Beside a robot's gripper, a sprung suction cup for bowls must stand on the edge of a mounting plate. That edge is flat, 12 mm thick and 142 mm long, with two M4 threads 92 mm apart. The cup's plunger has an M14 x 1 sleeve with 9 mm of thread below its seat, held by a nut 4 mm thick and 19 mm across flats. Its rod hangs 25 mm below the seat, midway between the threads, and moves 20 mm further down when the cup is pressed; the spring then gives 32 N. The rod must not strike the plate. Food, steam and daily washing surround it, and 2,000 a year are wanted.

The rod needs free space under its seat, so the bracket is a bridge with the rod between its legs. Pressed, the rod reaches 25 + 20 = 45 mm down; the seat is 46 mm above the plate's edge, which leaves 1 mm.

I cut it by laser from 2.5 mm stainless 304 and give it four bends. That needs no tool of its own at 2,000 a year, and passivated 304 stands the washing. Sheet and nut take 6.5 of the sleeve's 9 mm of thread.

The strip is 23 mm wide, and the 14.5 mm hole leaves 8.5 mm of it. Across the 63 mm between the legs, 32 N gives at most 32 x 63 / 4 = 504 N mm, or 57 MPa at the hole, about a quarter of the yield stress.

The legs leave room for a spanner on the nut. The feet extend to 106 mm overall, so the screw heads lie on flat metal, clear of the 2.5 mm bends. Their outer corners are rounded by 3 mm.

The model, in OpenSCAD:

```openscad
// Cup bracket. Stands on the mounting plate's edge; the cup's rod goes down between its legs.

$fn = 96;

CLEAR_4 = 4.5;

// a bridge of bent strip
BRACKET_HEIGHT = 46;
BRACKET_SPAN = 68;
BRACKET_WIDTH = 23;
BRACKET_WALL = 2.5;
BRACKET_BEND = 2.5;

// over its feet
BRACKET_LENGTH = 106;
BRACKET_HOLES = 92;
BRACKET_CORNER = 3;
STEM_HOLE = 14.5;

wall = BRACKET_WALL;
leg = BRACKET_SPAN / 2;
foot = BRACKET_LENGTH / 2;
top = BRACKET_HEIGHT;
eps = 0.3;

function arc(centre, r, from, to, steps = $fn / 4) =
    [for (i = [0:steps]) let (a = from + (to - from) * i / steps) centre + r * [cos(a), sin(a)]];

// Half of the bent strip, seen from the side; both ends run over by eps.
module half_strip() {
    inner = BRACKET_BEND;
    outer = BRACKET_BEND + wall;
    upper = [leg - outer, top - outer];
    lower = [leg + inner, outer];
    polygon(concat(
        [[-eps, top - wall]],
        arc(upper, inner, 90, 0),
        arc(lower, outer, 180, 270),
        [[foot + eps, 0], [foot + eps, wall]],
        arc(lower, inner, 270, 180),
        arc(upper, outer, 0, 90),
        [[-eps, top]]
    ));
}

module strip() {
    rotate([90, 0, 90])
        linear_extrude(BRACKET_WIDTH + 2 * eps, center = true) {
            half_strip();
            mirror([1, 0]) half_strip();
        }
}

// The outline from above, with the feet's rounded corners.
module outline() {
    offset(r = BRACKET_CORNER)
        square([BRACKET_WIDTH - 2 * BRACKET_CORNER, BRACKET_LENGTH - 2 * BRACKET_CORNER], center = true);
}

module drill(d, z) {
    translate([0, 0, z - eps]) cylinder(d = d, h = wall + 2 * eps);
}

difference() {
    intersection() {
        strip();
        translate([0, 0, -eps]) linear_extrude(top + 2 * eps) outline();
    }
    drill(STEM_HOLE, top - wall);
    for (side = [-1, 1])
        translate([0, side * BRACKET_HOLES / 2, 0]) drill(CLEAR_4, 0);
}
```
